This member carries one linear guide of a floor track on which a robot's carriage runs. Measured from its outer end, cross ties 120 mm wide support it at 175 and 1,325 mm, the next tie follows 1,150 mm further on, and a bolted joint to the other half of the track begins at 1,940 mm. An end plate closes the outer end, and a joint plate the other. On top lies a 100 mm wide seat bar for the guide. Rack screws come through that bar 45 mm outboard of the guide's line, so the member may reach 40 mm outboard and 80 mm inboard of it; up to 200 mm of height is free. One guide block presses with 12 kN anywhere along it, and the sag should stay under 0.2 mm. It stands in coolant mist, and 80 are needed a year.

Stiffness decides here, not strength. A stock hollow section of 180 × 100 × 10 mm has about 19.6 × 10⁶ mm⁴. With 12 kN midway between ties 1,150 mm apart it sags 12,000 × 1,150³ / (48 × 210,000 × 19.6 × 10⁶) = 0.09 mm, and the stress is only 16 MPa.

The closed section also resists twist, which matters because the guide needn't lie over the middle of the beam. At 100 mm wide it fits between the inboard limit and the rack's screws.

It is sawn to 1,940 mm from S355 section. The seat on top is milled after welding, so the beam needs no machined face of its own. Both ends are welded shut. A 12 mm hole in the lower wall, 400 mm from the outer end, therefore lets the air out during welding.

The part in build123d (millimetres):

```python
"""Beam. It lies along y, with its outer end at y = -1900: y = 0 is the middle of the track, and x = z = 0 the middle of the section."""

import math
from typing import NamedTuple
from build123d import *

UP, DOWN, NEAR, FAR, FRONT, REAR = (Vector(v) for v in ((0, 0, 1), (0, 0, -1), (0, -1, 0), (0, 1, 0), (1, 0, 0), (-1, 0, 0)))
SIDES = (-1, 1)
PITCH = {3: 0.5, 4: 0.7, 5: 0.8, 6: 1, 8: 1.25, 10: 1.5, 12: 1.75, 14: 2, 16: 2, 20: 2.5, 24: 3}  # ISO 261 coarse


class Holes(NamedTuple):
    """Like holes that open toward out. kind: drill, tap, ream, bore (it fits), seat (the same with a lead-in), cone (a seal's way into a bore), slot (for a dowel) or recess (flat floor; depth 0 faces a pad).
    sink: a counterbore. over: stock above the mouth. cored: the opening that is there before. pitch: of a fine thread. point: the drill's. turn: of a slot."""
    kind: str
    d: float
    depth: float
    out: Vector
    at: list
    through: bool = False
    sink: tuple = ()
    over: float = 0
    cored: float = 0
    pitch: float = 0
    point: float = 140
    turn: float = 0

    @property
    def lead(self):
        return self.pitch or PITCH[self.d]

    @property
    def pilot(self):
        """Size and full depth of the drill that goes first."""
        if self.kind == "tap":
            return round(self.d - self.lead + 0.01, 1), self.depth + 3 * self.lead * (not self.through)
        if self.kind == "ream":
            return self.d - (0.2 if self.d <= 13 else 0.5), self.depth + 1.5 * (not self.through and self.point != 118)
        return self.d, self.depth


def facing(at, out, turn=0.0):
    """A place whose z axis points along out; its x axis lies along x, or along y if out does."""
    across = FAR if abs(out.X) > 0.7 else FRONT
    return Plane(Vector(at), across - out * across.dot(out), out).location * Rot(0, 0, turn)


lead_in = 0.5  # chamfer at the mouth of a seat
seal_lead_angle = 20
dowel_play = 2
track_length = 3800
guide_pitch = 120
beam_w = 100
beam_h = 180
beam_wall = 10
beam_r = 18
joint_y, joint_t, joint_shim_t = guide_pitch / 2, 19.05, 1.52  # the joints lie between two of a guide's screws, one beam's before the middle and the other's beyond it
seat_spans = ((-track_length / 2, joint_y - joint_shim_t / 2), (joint_y + joint_shim_t / 2, track_length / 2))
beam_spans = ((-track_length / 2, seat_spans[0][1] - joint_t), (seat_spans[1][0] + joint_t, track_length / 2))
beam_holes = [Holes("drill", 12, beam_wall, DOWN, [(0, s * (track_length / 2 - 400), -beam_h / 2) for s in SIDES], True)]  # vents


def revolved(points):
    """A solid about z from a closed outline of (radius, z)."""
    points = [p for p, before in zip(points, [points[-1], *points]) if math.dist(p, before) > 1e-6]
    return Solid.revolve(Face(Wire.make_polygon([(r, 0, z) for r, z in points])), 360, Axis.Z)


def slot_outline(h):
    with BuildSketch() as sketch:
        SlotOverall(h.d + dowel_play, h.d, rotation=h.turn)
    return sketch.sketch


def hole_cutter(h):
    """The room of one hole, its mouth at the origin."""
    if h.kind == "slot":
        return Solid.extrude(slot_outline(h).face(), DOWN * h.depth)
    r, (core, deep) = h.d / 2, h.pilot
    wall = [(r, h.over), (r, -h.depth)]
    if h.kind == "seat":
        wall[:1] = [(r + lead_in, 0), (r, -lead_in)]
    if h.kind == "cone":
        wall[:1] = [(r + h.depth * math.tan(math.radians(seal_lead_angle)), 0)]
    if h.sink:
        wall[:1] = [(h.sink[0] / 2, h.over), (h.sink[0] / 2, -h.sink[1]), (r, -h.sink[1])]
    tip = -h.depth
    if h.kind in ("drill", "tap", "ream") and not h.through:
        tip = -deep - core / 2 / math.tan(math.radians(h.point / 2))
        wall += [(core / 2, -h.depth), (core / 2, -deep)]
    return revolved([(0, wall[0][1]), *wall, (0, tip)])


def holes(*rows):
    """Cuts rows of holes in the piece that is being built."""
    if rows:
        add([facing(p, h.out) * cutter for h in rows for cutter in [hole_cutter(h)] for p in h.at], mode=Mode.SUBTRACT)


def within(span, rows):
    """Those holes of the rows that lie in one half of the track."""
    return [h._replace(at=at) for h in rows if (at := [p for p in h.at if span[0] < p[1] < span[1]])]


span = beam_spans[0]

with BuildPart() as part:
    with BuildSketch(Plane.XZ.offset(-span[0])):
        RectangleRounded(beam_w, beam_h, beam_r)
        RectangleRounded(beam_w - 2 * beam_wall, beam_h - 2 * beam_wall, beam_r - beam_wall, mode=Mode.SUBTRACT)
    extrude(amount=span[1] - span[0], dir=FAR)
    holes(*within(span, beam_holes))

result = part.part
```
